We need a lid for the electronics tub of a robotic mower: rainproof, and removable for service. Datum: ground under the drive axle, x forward, z up, mm.

The tub, in glass-filled nylon, ends at z 156. Its outline runs through (−158, ±88), (−88, ±88), (−60, ±122), (60, ±122), (96, ±88), (322, ±88), (355, ±52), corners R15, with a rim 5.2 wide outside it; 3 mm lower, at z 153, a flange reaches 9 out. A 4 mm sponge cord lies in a groove 2.7 deep. Screws of 4.2 go into lugs, 10 across and level with the rim, at (−167, ±58), (±53, ±133), (150, ±99), (280, ±99), (366, ±28).

Leads inside reach about z 190; the shell's magnets hang to z 205, and the screw under its stop button, at (38, 0), comes down to z 202.3 at full press. Over the nose the shell's deck falls: pushed back, its underside lies at about z 210 at x 318 and z 185 at x 368. The lid carries:
- a console, 150 × 56, leaning 40° from (x −157, z 162), M3 screws 12 and 48 up the slope, ±69 across, with parts 122 × 40 behind it;
- a sensor board at z 189, screws (38, ±22);
- a 16 mm connector at (−62, 0);
- a sound vent at (−1, −76).

Quantity: 2,400 yearly.

The lid carries little load, so 3 mm ABS does, moulded in one piece from a sprue in the middle of the roof. The console's four screw holes stand square to its slope, 40° off the mould's draw, so they are drilled after moulding. The shell above shades it from the sun.

The roof lies at z 200. That leaves about 7 mm over the leads inside and 5 mm under the magnets, but only 2.3 mm under the stop button's screw at full press. Four ribs, 6 mm deep, stiffen it; under them about 1 mm is left over the leads. The tail slopes at 40° to seat the console, and the nose slopes down too.

ABS grows more than glass-filled nylon. From x 150 to the rear screws is 317 mm; at about 60 millionths per degree of difference and 40 °C, that is 0.8 mm. So only the pair at x 150 has round holes, and the other ten are slots with 1.5 mm of play each way.

The flange presses the 4 mm cord down to 2.7 mm. A drip lip reaches 2.5 mm down round the tub's rim and leads water past the joint. A collar, 3 mm high, keeps puddles off the vent's membrane.

CAD program (CadQuery, mm):

```python
"""Cover."""

import math
import cadquery as cq

STOP_X = 38
BUMP_X = STOP_X
TUB_CORNER = 15
ROOT = 1
TUB_PLAN = [(-158, 88), (-88, 88), (-60, 122), (60, 122), (96, 88), (322, 88), (355, 52)]
SHELF_Z = 153
RIM_Z = 156
FLANGE_W = 9
LUGS = [(x, side * y) for x, y in [(-167, 58), (-53, 133), (53, 133), (150, 99), (280, 99), (366, 28)] for side in (-1, 1)]
COVER_LUG_D = 14
COVER_SLOT = (7.2, 5.2)
COVER_DATUM_X = 150
BUMP_Z = 189
BUMP_SCREWS = [(0, -22), (0, 22)]
COVER_WALL, COVER_DRAFT, ROOF_Z, ROOF_NOSE = 3, 3, 200, (318, 356, 168)
HARNESS_AT = (-62, 0)
HARNESS_D = 16
VENT_AT, VENT_D, VENT_COLLAR = (-1, -76), 8, (14, 3)  # over the buzzer
SPRUE_AT, SPRUE_SEAT_D = (110, 0), 18
CONSOLE, CONSOLE_FOOT, CONSOLE_SLOPE = (150, 56, 2.5), (-157, 162), 40
CONSOLE_SCREWS = [(u, v) for u in (-69, 69) for v in (-18, 18)]
CONSOLE_OPENING = (128, 8.5, 53.6)  # width, and its edges up the slope
GASKET_T = 2


def lean(length, degrees):
    return abs(length) * math.tan(math.radians(degrees))


def pegs(d, z0, z1, places, draft=0.5):
    """Bosses or core pins, d across at z0, that narrow toward z1."""
    return cq.Workplane().newObject([
        cq.Solid.makeCone(d / 2, d / 2 - lean(z1 - z0, draft), abs(z1 - z0), cq.Vector(x, y, z0), cq.Vector(0, 0, z1 - z0))
        for x, y in places
    ])


def holes(d, z0, z1, places):
    return cq.Workplane(origin=(0, 0, z0)).pushPoints(places).circle(d / 2).extrude(z1 - z0)


def drafted(grow, z0, z1, draft):
    """The tub's waisted outline, grown outward, laid at z0 and drawn to z1 with draft."""
    corners = cq.Wire.makePolygon([*((x, -y) for x, y in TUB_PLAN), *TUB_PLAN[::-1]], close=True)
    outline = corners.fillet2D(TUB_CORNER, corners.Vertices()).offset2D(grow)[0]
    return (
        cq.Workplane(origin=(0, 0, z0))
        .newObject([outline.moved(cq.Location((0, 0, z0)))])
        .toPending()
        .extrude(z1 - z0, taper=draft)
    )


def rib(a, b, t, z0, z1, draft=0.6):
    """A rib from a to b, t thick at z0, that thins toward z1."""
    along, thin = cq.Vector(b[0] - a[0], b[1] - a[1], 0), lean(z1 - z0, draft)

    def level(z, x0, x1, half):
        return cq.Wire.makePolygon([(x0, -half, z), (x1, -half, z), (x1, half, z), (x0, half, z)], close=True)

    blade = cq.Solid.makeLoft([level(z0, 0, along.Length, t / 2), level(z1, thin, along.Length - thin, t / 2 - thin)], True)
    return blade.moved(cq.Plane((*a, 0), along, (0, 0, 1)).location)


def across(points, half):
    """A side view (x, z), drawn right across the robot."""
    return cq.Workplane("XZ").polyline(points).close().extrude(half, both=True)


CONSOLE_PLANE = cq.Plane((CONSOLE_FOOT[0], 0, CONSOLE_FOOT[1]), (0, -1, 0), (-lean(1, CONSOLE_SLOPE), 0, 1))
CONSOLE_UP = CONSOLE[1] / 2 + 2


def cover_body(inset, base=RIM_Z):
    """The cover as a solid: sloped at the tail for the console, and at the nose under the deck."""
    grow = lean(RIM_Z - base, COVER_DRAFT) - 0.9 - inset
    (x0, z0), (x1, x2, z2) = CONSOLE_FOOT, ROOF_NOSE
    z0, sink = z0 - inset / math.cos(math.radians(CONSOLE_SLOPE)), 1.3 * inset
    return (
        drafted(grow, base, ROOF_Z - inset, COVER_DRAFT)
        .edges(">Z").fillet(7 - inset)
        .cut(across([(x0 - 10, z0 - lean(10, CONSOLE_SLOPE)), (x0 + 70, z0 + lean(70, CONSOLE_SLOPE)), (x0 - 10, z0 + 70)], 150))
        .cut(across([(2 * x1 - x2, 2 * ROOF_Z - z2 - sink), (x2, z2 - sink), (x2 + 20, z2 - sink), (x2 + 20, ROOF_Z + 40)], 150))
    )


def console_opening():
    x0, x1 = (CONSOLE_FOOT[0] + s * math.cos(math.radians(CONSOLE_SLOPE)) for s in CONSOLE_OPENING[1:])
    return (
        cq.Workplane(origin=((x0 + x1) / 2, 0, RIM_Z - 2))
        .placeSketch(cq.Sketch().rect(x1 - x0, CONSOLE_OPENING[0]).vertices().fillet(2))
        .extrude(ROOF_Z - RIM_Z + 4, taper=0.6)
    )


top, ceiling = RIM_Z + COVER_WALL, ROOF_Z - COVER_WALL
bosses = [(BUMP_X + x, y) for x, y in BUMP_SCREWS]
ribs = [-20, 88, 215, 260]

# drip lip round the tub's rim
cover = drafted(FLANGE_W - 0.3, RIM_Z, SHELF_Z + 0.5, 1).cut(drafted(FLANGE_W - 2.3, SHELF_Z, RIM_Z + 1, 1))
cover = cover.cut(holes(COVER_LUG_D, SHELF_Z, RIM_Z, LUGS))

# flange and lugs, with the body rounded into them
cover = (
    cover.union(drafted(FLANGE_W, RIM_Z, top, 1))
    .union(pegs(COVER_LUG_D, RIM_Z, top, LUGS, 1))
    .union(cover_body(0))
)
flange_top = cover.faces("|Z").filter(lambda face: abs(face.Center().z - top) < 0.01).val()
cover = cover.newObject(flange_top.innerWires()[0].Edges()).fillet(COVER_WALL / 2)

# the hollow, its two slopes rounded at their borders
room = (
    cover_body(COVER_WALL, RIM_Z - 1)
    .faces("%PLANE").filter(lambda face: 0.5 < face.normalAt().z < 0.9)
    .edges().fillet(COVER_WALL / 2)
)
room = room.cut(
    cq.Workplane().newObject([rib((x, -125), (x, 125), 2, ceiling + 1, ceiling - 6) for x in ribs])
).cut(pegs(7, ceiling + 1, BUMP_Z, bosses, 1))


def at_root(edge):
    """Where a rib or boss meets the ceiling or a side wall; the ribs' long free edges stay sharp."""
    c = edge.Center()
    return (
        any(abs(c.x - x) < 1.1 for x in (BUMP_X, *ribs))
        and c.z > ceiling - 6.1
        and (c.z > ceiling - 0.1 or abs(c.y) > 60)
    )


room = room.edges().filter(at_root).fillet(ROOT)
cover = cover.cut(room).cut(console_opening())

# vent collar, and dimple for the sprue
cover = (
    cover.union(pegs(VENT_COLLAR[0], ROOF_Z - 1, ROOF_Z + VENT_COLLAR[1], [VENT_AT], 2))
    .union(pegs(SPRUE_SEAT_D, ROOF_Z, ROOF_Z + VENT_COLLAR[1], [SPRUE_AT], 45))
    .cut(pegs(VENT_D, ceiling, ROOF_Z + VENT_COLLAR[1], [VENT_AT], 1))
    .cut(pegs(SPRUE_SEAT_D - 2.5, ceiling, ceiling + VENT_COLLAR[1], [SPRUE_AT], 45))
)

# lug screws: round holes at the datum, slots elsewhere
cover = cover.cut(holes(COVER_SLOT[1], RIM_Z, top, [at for at in LUGS if at[0] == COVER_DATUM_X])).cut(
    cq.Workplane(origin=(0, 0, RIM_Z))
    .pushPoints([at for at in LUGS if at[0] != COVER_DATUM_X])
    .slot2D(*COVER_SLOT)
    .extrude(COVER_WALL)
)

# bump screws, harness and console screws
cover = (
    cover.cut(pegs(2.4, BUMP_Z, ceiling + 0.7, bosses))
    .cut(holes(HARNESS_D + 0.2, ceiling, ROOF_Z, [HARNESS_AT]))
    .cut(
        cq.Workplane(CONSOLE_PLANE)
        .workplane(offset=GASKET_T)
        .center(0, CONSOLE_UP)
        .pushPoints(CONSOLE_SCREWS)
        .circle(3.4 / 2)
        .extrude(-GASKET_T - COVER_WALL - 1)
    )
)

result = cover
```
